- Bottom deck of a small racing quadcopter. It is also the circuit board that feeds the motors, and carries the arms. 3,000 a year.
- Datum: centre of the frame, x forward, y left.
- Four arms lie on top, each held by two M3 screws at (±52.0, ±22.3) and (±36.8, ±28.6). Each motor lifts 4.5 N, 80.5 mm outboard of its screws; the arm's inner end then presses down with 24 N.
- Two upright side panels, 1.6 mm thick, have inner faces at y ±23.5. Each has two slots for tongues 6.4 mm long at x ±7.4, and is notched from x ±25 outwards to let this board pass.
- An upright camera plate, 1.5 mm thick, stands across x = 69 on a foot 14 mm wide.
- The circuit is drawn separately. It lies within y ±21.5 from x = -38 to 32.5; thin leads want lacing there.
- Battery leads leave over the tail and need a 2.5 mm cable tie.

The board has to conduct and carry the arms, so it is 1.6 mm FR4: etched, drilled, then routed to outline. One arm's moment is 4.5 x 80.5 = 362 N mm. Even a strip as wide as the arm's root, 22 mm less two screw holes, would take it alone at 362 / (16 x 1.6² / 6) = 53 MPa, about an eighth of its strength.

Between the panels the edge runs at y = ±23.45, which leaves 0.05 mm of play. Two tongues a side reach y = ±26.8 and so pass right through the panels. Round reliefs at their roots let the panel sit flat. Wings start at x = ±25.6, inside the panels' notches, and widen to 70 mm so that the outer arm screws have board under them.

The camera plate's foot drops into a slot with a round eye at each end for its square corners. Four 2.2 mm holes round the centre lace thin leads, and two slots at x = -54 take the cable tie.

The model, in build123d:

```python
"""Power board."""

from math import cos, hypot, radians, sin
from build123d import *

PLATE_T, BOARD_T = 1.5, 1.6
PLAY, END_PLAY = 0.05, 0.1  # a side, across and along every tab; slots are cut to the sheet as measured
RELIEF_D, RELIEF_INSET = 1.2, 0.35  # cutter reliefs at the roots of tabs
EYE_INSET = 0.7  # cutter reliefs at the ends of their slots
M3_HOLE = 3.2
DIAGONAL, DIAGONAL_ANGLE = 250, 53
ARM_ANGLE, ARM_REACH, BOLT_PITCH = 67.5, 80.5, 16.5
MOTOR_X, MOTOR_Y = DIAGONAL / 2 * cos(radians(DIAGONAL_ANGLE)), DIAGONAL / 2 * sin(radians(DIAGONAL_ANGLE))
QUARTERS = [(1, 1), (1, -1), (-1, -1), (-1, 1)]
SIDES = (1, -1)
ROOT_X, ROOT_Y = MOTOR_X - ARM_REACH * cos(radians(ARM_ANGLE)), MOTOR_Y - ARM_REACH * sin(radians(ARM_ANGLE))
BOLT_DX, BOLT_DY = BOLT_PITCH / 2 * sin(radians(ARM_ANGLE)), BOLT_PITCH / 2 * cos(radians(ARM_ANGLE))
ARM_BOLTS = [(sx * (ROOT_X + s * BOLT_DX), sy * (ROOT_Y - s * BOLT_DY)) for sx, sy in QUARTERS for s in SIDES]
PANEL_Y = 23.5  # inner face
TONGUE_X, TONGUE_L, TONGUE_Y = 7.4, 6.4, 26.8  # the board's tongues through the panel
CAMERA_X = 69
CAMERA_FOOT_L = 14
WAIST_Y = 24.8
WING_TIP, WING_END = (37.2, 35.2, 1.5), (61, WAIST_Y, 6)
TAIL_SPIKE = [(-62.6, WAIST_Y, 0.5), (-58.8, 21.5, 1.1)]
BOARD_NOSE = [(89.8, 0, 10), (87.3, 11.3, 3), (75.6, 14.3, 1.5), (72.6, 24.3, 3)]
BOARD_WING_X = 25.6
BOARD_TAIL_X = -60.5
BOARD_HOLES, BOARD_HOLE_D = (10, 5.6), 2.2  # four unplated, for lacing thin leads
TIE_SLOT, TIE_SLOT_L, TIE_SLOT_W = (-54, 6), 3.6, 1.6  # a 2.5 mm cable tie grips the battery leads where they leave the tail


def flipped(points, sx=1, sy=1):
    return [(sx * x, sy * y, *rest) for x, y, *rest in points]


def whole(half, sx=1, sy=-1):
    """Half an outline and its mirror image; corners on the mirror line count once."""
    return half + [c for c in flipped(half[::-1], sx, sy) if c not in half]


def profile(corners):
    """A polygon with each corner (x, y, radius) rounded."""
    turn = sum(a[0] * b[1] - b[0] * a[1] for a, b in zip(corners, corners[1:] + corners[:1]))
    with BuildSketch() as shape:
        Polygon(*[c[:2] for c in corners[:: 1 if turn > 0 else -1]], align=None)
        for x, y, radius in corners:
            if radius:
                fillet(shape.vertices().sort_by_distance((x, y, 0))[0], radius)
    return shape.sketch


def mortises(centres, length, thickness, angle=0):
    """Slots for tabs of that section, with play; a round eye at each end clears the tab's corners."""
    between, width = length + 2 * (END_PLAY - EYE_INSET), thickness + 2 * PLAY
    with BuildSketch() as shape:
        with Locations(*[Location((x, y, 0), angle) for x, y in centres]):
            Rectangle(between, width)
            with GridLocations(between, 0, 2, 1):
                Circle(hypot(EYE_INSET, width / 2))
    return shape.sketch


def tab(x, length, root, tip):
    """Corners of a tab, from its +x side to its -x side."""
    return [(x + length / 2, root, 0), (x + length / 2, tip, 0.3), (x - length / 2, tip, 0.3), (x - length / 2, root, 0)]


def tab_reliefs(xs, length, root, way):
    """Reliefs at the roots of tabs that point toward +y (way 1) or -y (way -1)."""
    with BuildSketch() as shape:
        with Locations(*[(x + s * (length / 2 + RELIEF_INSET), root + way * RELIEF_INSET) for x in xs for s in SIDES]):
            Circle(RELIEF_D / 2)
    return shape.sketch


waist = PANEL_Y - PLAY
flank = [WING_TIP, (BOARD_WING_X, waist, 0.6), *tab(TONGUE_X, TONGUE_L, waist, TONGUE_Y)]
edge = [*BOARD_NOSE, WING_END, *flank, *flipped(flank[::-1], sx=-1), *TAIL_SPIKE, (BOARD_TAIL_X, 0, 20)]
with BuildPart() as board:
    extrude(profile(whole(edge)), BOARD_T)
    for side in SIDES:
        extrude(tab_reliefs((TONGUE_X, -TONGUE_X), TONGUE_L, side * waist, side), BOARD_T, mode=Mode.SUBTRACT)
    extrude(mortises([(CAMERA_X, 0)], CAMERA_FOOT_L, PLATE_T, 90), BOARD_T, mode=Mode.SUBTRACT)
    with Locations(*ARM_BOLTS):
        Hole(M3_HOLE / 2)
    with GridLocations(*BOARD_HOLES, 2, 2):
        Hole(BOARD_HOLE_D / 2)
    with BuildSketch():  # cable tie
        with Locations(*whole([TIE_SLOT])):
            SlotOverall(TIE_SLOT_L, TIE_SLOT_W)
    extrude(amount=BOARD_T, mode=Mode.SUBTRACT)

result = board.part
```
